A spraying drone's electronics need a cover that keeps out mist and hose water. Measure from the centre of the deck's top, nose to -y. Under it are a tray 172 x 240 mm, centred, a radio reaching y = -178 mm, and leads up to 55 mm high. A battery on each side stands 5 mm above the deck and fills x = 98.5 to 162.5 mm, y = -108 to 82 mm, with connectors to y = 109, and must lift out with the cover on. The cover lies on a foam gasket squeezed to 1 mm. M3 nuts wait in the deck at (±143, ±185) and (±169, ±162). The deck ends at y = ±246. A satellite mast with a 31 mm foot stands at (0, 78), 111 mm up, on two screws 17 mm apart with a 4 mm lead between. A 3 mm doubler, 80 mm across and glued under the cover, spreads a knock on the mast. 100 a year, for full sun.

One large thin shell, a hundred times a year, suits vacuum forming: a single raised tool and a routed trim. I use ABS, 2 mm thick as designed, and paint it against the sun. The sheet thins as it stretches over the tool, so it must start at about 3 mm.

The packs shape the plan. Between them the cover is a spine whose rim lies 95.5 mm from the middle, 3 mm clear of each pack. Beyond y = ±111 it widens into a low skirt, which covers the deck's ends and leaves a bay for each battery.

The mast's height sets the crown at about 110 mm. A small raised pad gives its foot a level seat, with two screw holes and a 7 mm hole for the lead. Left dry, the joint under the foot and the 1.5 mm gap round the lead would let hose water run in onto the electronics. So I bed the foot in neutral-cure silicone, and fill the hole with it round the lead, from below. This is done after painting, since paint doesn't stick to silicone.

Walls have 4 degrees of draft so that the shell leaves the tool, and edges are rounded to 5 mm so that the sheet doesn't thin to nothing. A flat rim runs all round on the gasket, with ears out to the eight screws. Its inside corners are 10.5 mm in radius, for the trimming cutter. At each pack's front corner this rounding reaches just under the case, which stands 2 mm above the rim.

CAD program (FreeCAD, mm):

```python
"""Canopy. The origin lies on the squeezed gasket, 1 mm above the centre of the deck's top."""

import math
import FreeCAD as App
import Part
from FreeCAD import Vector

CLEAR = {3: 3.4, 4: 4.5, 5: 5.5, 6: 6.4}
ARM_ANGLE = 48
PLATE_CORNER_R = 3
EAR_HALF = 26
CANOPY_WALL, CANOPY_DRAFT, CANOPY_EDGE_R, CANOPY_LIP, CANOPY_TRIM_R = 2, 4, 5, 1.5, 10.5
SPINE_ROWS = [(0, 94, 98, 109), (50, 94, 97, 108), (100, 93, 92, 103), (150, 88, 78, 90), (190, 79, 60, 72), (215, 72, 43, 55), (242, 66, 18, 28)]
SKIRT_H, NOSE_Y, NOSE_CORNER, SKIRT_X, SKIRT_Y, SKIRT_CORNER_R, BAY_Y = 31, 244, (109, 216), 169, 128, 7, 111
CHEEK_CENTRE, CHEEK_R = (30, 115, -64), 143
BRIDGE_L, BRIDGE_AT = 2.4, ((92.2, 111.1, 2), (89.6, 119.2, 31))  # where three faces meet, the hot sheet bridges the corner
CANOPY_EAR_S = 246
CANOPY_SCREW_AT = (233, 17)
MAST_Y = 78
MAST_PAD_D = 42
MAST_PAD_Z = 110
MAST_SCREW_X = 8.5
MAST_BORE = 7  # filled with silicone round the lead; the mast's foot is bedded in it too
TAPPING_L = 13


def sin(angle):
    return math.sin(math.radians(angle))


def cos(angle):
    return math.cos(math.radians(angle))


def tan(angle):
    return math.tan(math.radians(angle))


def on_arm(s, beside):
    """The point in plan at s from the centre along a line 48 degrees from +x toward +y, and so far to the left of that line."""
    return s * cos(ARM_ANGLE) - beside * sin(ARM_ANGLE), s * sin(ARM_ANGLE) + beside * cos(ARM_ANGLE)


def four(x, y):
    return [(x, -y), (x, y), (-x, y), (-x, -y)]


CANOPY_SPOTS = [p for way in (-1, 1) for p in four(*on_arm(CANOPY_SCREW_AT[0], way * CANOPY_SCREW_AT[1]))]


def mirror_x(shape):
    return shape.mirror(Vector(0, 0, 0), Vector(1, 0, 0))


def mirror_y(shape):
    return shape.mirror(Vector(0, 0, 0), Vector(0, 1, 0))


def split(shape, at, way):
    """What lies beyond the plane through that point, on the side that way points to."""
    return shape.common(Part.makeCylinder(500, 500, at, way))


def smooth(rows, count):
    """Rows at even steps of their first number, on curves that pass through the given ones and never overshoot them."""
    rates = [[(v - u) / (b[0] - a[0]) for u, v in zip(a, b)] for a, b in zip(rows, rows[1:])]
    tangents = [rates[0], *([2 * p * q / (p + q) if p * q > 0 else 0 for p, q in zip(a, b)] for a, b in zip(rates, rates[1:])), rates[-1]]
    out = []
    for i in range(count):
        s = rows[0][0] + (rows[-1][0] - rows[0][0]) * i / (count - 1)
        k = max(j for j in range(len(rows) - 1) if rows[j][0] <= s)
        h = rows[k + 1][0] - rows[k][0]
        t = (s - rows[k][0]) / h
        out.append([(1 + 2 * t) * (1 - t) ** 2 * a + t * (1 - t) ** 2 * h * p + t * t * (3 - 2 * t) * b + t * t * (t - 1) * h * q for a, b, p, q in zip(rows[k], rows[k + 1], tangents[k], tangents[k + 1])])
    return out


def slopes(rows, column):
    """At each row, how fast that column changes with the first."""
    near = [(rows[max(k - 1, 0)], rows[min(k + 1, len(rows) - 1)]) for k in range(len(rows))]
    return [(b[column] - a[column]) / (b[0] - a[0]) for a, b in near]


def crown_round(corner, side, top, r):
    """The centre of the round where a straight side meets an arc that peaks at x = 0, and the arc's normal there; side is the side's normal."""
    rise = top - corner.y
    arc_r = (corner.x ** 2 + rise ** 2) / (2 * rise)
    middle = Vector(0, top - arc_r, 0)
    h = (corner - middle).dot(side) - r
    centre = middle + side * h + Vector(-side.y, side.x, 0) * math.sqrt((arc_r - r) ** 2 - h ** 2)
    return centre, (centre - middle).normalize()


def round_points(centre, a, b, r):
    """Start, middle and end of a round from normal a to normal b."""
    return [centre + a * r, centre + (a + b).normalize() * r, centre + b * r]


def outline(top, corners):
    """A wire over the top of an arc, round the corners to its right and their mirror images. A corner is one point, or the three of a round."""
    corners = corners + [[Vector(-p.x, p.y, 0) for p in reversed(c)] for c in reversed(corners)]
    edges = [Part.Arc(corners[-1][-1], top, corners[0][0]).toShape()]
    for k, corner in enumerate(corners):
        if len(corner) == 3:
            edges.append(Part.Arc(*corner).toShape())
        if k + 1 < len(corners):
            edges.append(Part.LineSegment(corner[-1], corners[k + 1][0]).toShape())
    return Part.Wire(edges)


def skirt_plan(inset):
    x, y = NOSE_CORNER
    r = SKIRT_CORNER_R + 2
    side = Vector(y - SKIRT_Y, SKIRT_X - x, 0).normalize()
    right, back = Vector(1, 0, 0), Vector(0, -1, 0)
    nose, out = crown_round(Vector(x, y, 0), side, NOSE_Y, r)
    shoulder = Vector(SKIRT_X - r, SKIRT_Y - r * (1 - side.x) / side.y, 0)
    bay = Vector(SKIRT_X - r, BAY_Y + r, 0)
    return outline(Vector(0, NOSE_Y - inset, 0), [
        round_points(nose, out, side, r - inset),
        round_points(shoulder, side, right, r - inset),
        round_points(bay, right, back, r - inset),
    ])


def skirt(inset):
    top = SKIRT_H - inset
    plans = [skirt_plan(inset + z * tan(CANOPY_DRAFT)).translated(Vector(0, 0, z)) for z in (0, top)]
    body = Part.makeLoft(plans, True, True)
    return body.makeFillet(CANOPY_EDGE_R - inset, [e for e in body.Edges if e.BoundBox.ZMin > top - 1])


def cheek(inset):
    body = Part.makeSphere(CHEEK_R - inset, Vector(*CHEEK_CENTRE), Vector(0, -1, 0))
    body = split(body, Vector(0, BAY_Y + CANOPY_EDGE_R + 1 + inset, 0), Vector(0, cos(CANOPY_DRAFT), -sin(CANOPY_DRAFT)))
    flat = [f for f in body.Faces if isinstance(f.Surface, Part.Plane)][0]
    body = body.makeFillet(CANOPY_EDGE_R - inset, flat.Edges)
    body = split(body, Vector(0, 0, SKIRT_H / 2), Vector(0, 0, 1))
    return split(body, Vector(SPINE_ROWS[4][1], BAY_Y, 0), Vector(cos(10), sin(10), 0))  # ends inside the spine


def spine_rows():
    return smooth([(-y, *rest) for y, *rest in SPINE_ROWS[:0:-1]] + SPINE_ROWS, 25)


def spine(inset):
    rows = spine_rows()
    side = Vector(cos(CANOPY_DRAFT), sin(CANOPY_DRAFT), 0)
    sections = []
    for (y, half, crease, crown), lean in zip(rows, slopes(rows, 3)):
        crease, crown, half = crease - inset * math.hypot(1, lean), crown - inset * math.hypot(1, lean), half - inset
        top = half - crease * tan(CANOPY_DRAFT)
        r = CANOPY_EDGE_R - inset
        centre, out = crown_round(Vector(top, crease, 0), side, crown, r)
        section = outline(Vector(0, crown, 0), [round_points(centre, out, side, r), [Vector(half, 0, 0)]])
        section.Placement = App.Placement(Vector(0, y, 0), App.Rotation(Vector(1, 0, 0), 90))
        sections.append(section)
    body = Part.makeLoft(sections, True, False, False, 8)
    # both ends stay inside the skirt
    end = Part.Face(skirt_plan(inset + 3)).extrude(Vector(0, 0, 3 * MAST_PAD_Z))
    end.translate(Vector(0, 0, -MAST_PAD_Z))
    limits = Part.makeBox(2 * SKIRT_X, 2 * SKIRT_Y, 3 * MAST_PAD_Z, Vector(-SKIRT_X, -SKIRT_Y, -MAST_PAD_Z))
    limits = limits.multiFuse([end, mirror_y(end)]).removeSplitter()
    return body.common(limits)


def canopy_body(inset):
    """The canopy as a solid, or with inset the room under it."""
    side = cheek(inset)
    half = skirt(inset).fuse(side).fuse(mirror_x(side))
    body = half.fuse(mirror_y(half)).fuse(spine(inset))
    top = MAST_PAD_Z - inset
    pad = Part.makeCone(MAST_PAD_D / 2 + 6 - inset, MAST_PAD_D / 2 - 2 - inset / 2, 16, Vector(0, MAST_Y, top - 16))
    pad = pad.makeFillet(CANOPY_EDGE_R - inset, [e for e in pad.Edges if e.BoundBox.ZMin > top - 1])
    return body.fuse(pad).removeSplitter()


def canopy_rim():
    """The line along which the formed sheet is trimmed."""
    x, y = NOSE_CORNER
    up = Vector(0, 0, CANOPY_WALL)
    plan = Part.Face(skirt_plan(-CANOPY_LIP)).extrude(up)
    corners = [(x - 20, y), (x - 20, SKIRT_Y), (SKIRT_X, SKIRT_Y), on_arm(CANOPY_EAR_S, 1 - EAR_HALF), on_arm(CANOPY_EAR_S, EAR_HALF - 1), (x, y + 1)]
    ear = Part.Face(Part.makePolygon([Vector(*p, 0) for p in corners + corners[:1]]))
    ear = ear.makeOffset2D(-PLATE_CORNER_R).makeOffset2D(PLATE_CORNER_R).extrude(up)  # rounds the corners
    pieces = [plan, ear, mirror_x(ear)]
    half = SPINE_ROWS[0][1] + CANOPY_LIP
    middle = Part.makeBox(2 * half, 2 * SKIRT_Y, CANOPY_WALL, Vector(-half, -SKIRT_Y, 0))
    sheet = middle.multiFuse(pieces + [mirror_y(p) for p in pieces]).removeSplitter()
    bottom = [f for f in sheet.Faces if f.CenterOfMass.z < 0.01][0]
    rim = Part.Face(bottom.OuterWire)
    return rim.makeOffset2D(CANOPY_TRIM_R).makeOffset2D(-CANOPY_TRIM_R)  # the trimming cutter rounds the inside corners


def mast_holes():
    return [
        Part.makeCylinder(d / 2, TAPPING_L, Vector(x, MAST_Y, MAST_PAD_Z), Vector(0, 0, -1))
        for x, d in ((-MAST_SCREW_X, CLEAR[3]), (0, MAST_BORE), (MAST_SCREW_X, CLEAR[3]))
    ]


def corner_bridge():
    squares = []
    for z, r in ((-1, BRIDGE_L + 1), (BRIDGE_L - 0.1, 0.1)):
        squares.append(Part.makePolygon([Vector(r, 0, z), Vector(0, r, z), Vector(-r, 0, z), Vector(0, -r, z), Vector(r, 0, z)]))
    return Part.makeLoft(squares, True, True)


canopy = canopy_rim().extrude(Vector(0, 0, CANOPY_WALL))
for x, y in CANOPY_SPOTS:
    canopy = canopy.cut(Part.makeCylinder(CLEAR[3] / 2, CANOPY_WALL + 2, Vector(x, y, -1)))
canopy = canopy.fuse(canopy_body(0)).removeSplitter()
bridge = corner_bridge()
canopy = canopy.multiFuse([bridge.translated(Vector(x, y, at[2])) for at in BRIDGE_AT for x, y in four(*at[:2])]).removeSplitter()
canopy = canopy.cut(canopy_body(CANOPY_WALL))
for hole in mast_holes():
    canopy = canopy.cut(hole)

result = canopy.removeSplitter()
Part.show(result)
```
